Behind a window in a robot vacuum's side sits an infrared distance sensor that follows walls; this part covers it. The shell's opening is 38 mm wide and 38.5 high with 6 mm corners. A surround, fitted from outside together with this part, fills it in front and offers a flat rear face, about 11 mm behind the skin, with a clear window of 32.8 × 33.3 mm in its middle. The sensor's face, 20 × 10 mm, is glued to the part's back at the centre, with emitter and receiver 5 mm to either side. From outside, the part must look black and keep dust and splashes out. Production is 50,000 a year.

The pane must pass infrared and hide what is behind it. Polycarbonate with a dye that is black to the eye but clear to infrared does both, and it is tough. Both mould halves are polished, since a rough face would scatter the beam back into the receiver.

It is a flat plate 1.5 mm thick, with no lens or step in front of the sensor. At 37 × 37.5 mm it passes through the shell's opening with 0.5 mm to spare all round. It overlaps the surround's window by 2.1 mm on each side, enough for a closed line of glue that stays out of sight of the sensor.

The corners are 5.5 mm to suit the opening. The edges lean by 2°, so the plate leaves the mould without scuffing them. The ejector pins do mark its back, so they stand near the corners, clear of the sensor.

CAD program (FreeCAD, mm):

```python
"""Port pane, drawn where it sits in the robot: x points ahead, y to the left and z up from the floor, with the origin under the middle of the wheels' axle.
Its outer face lies at y = PORT_Y, the sensor's face 1.5 mm further in."""

import math
import FreeCAD as App
import Part
from FreeCAD import Vector

PORT = (12.5, 50.5, 35.5, 74)  # x and z of the shell's opening, on the robot's right
PORT_Y = -159


def rect(u0, u1, v0, v1, r, grow, y):
    """A wire round a rectangle in x and z with rounded corners, at the height y."""
    u0, u1, v0, v1 = u0 - grow, u1 + grow, v0 - grow, v1 + grow
    centres = [(u1 - r, v0 + r), (u1 - r, v1 - r), (u0 + r, v1 - r), (u0 + r, v0 + r)]
    turns = []
    for k, (u, v) in enumerate(centres):
        angles = [math.radians(90 * k + a) for a in (-90, -45, 0)]
        turns.append([Vector(u + r * math.cos(a), y, v + r * math.sin(a)) for a in angles])
    edges = []
    for (start, middle, end), (after, _, _) in zip(turns, turns[1:] + turns[:1]):
        edges.append(Part.Arc(start, middle, end).toShape())
        edges.append(Part.LineSegment(end, after).toShape())
    return Part.Wire(edges)


def pad(port, r, grow, a, b, draft):
    """The rounded rectangle drawn from a to b along y; it narrows toward b by the draft."""
    inset = abs(b - a) * math.tan(math.radians(draft))
    root = rect(*port, r, grow, a)
    tip = rect(*port, r - inset, grow - inset, b)
    return Part.makeLoft([root, tip], True, True)


pane = pad(PORT, 5.5, -0.5, PORT_Y, PORT_Y + 1.5, 2)

result = pane
Part.show(result)
```
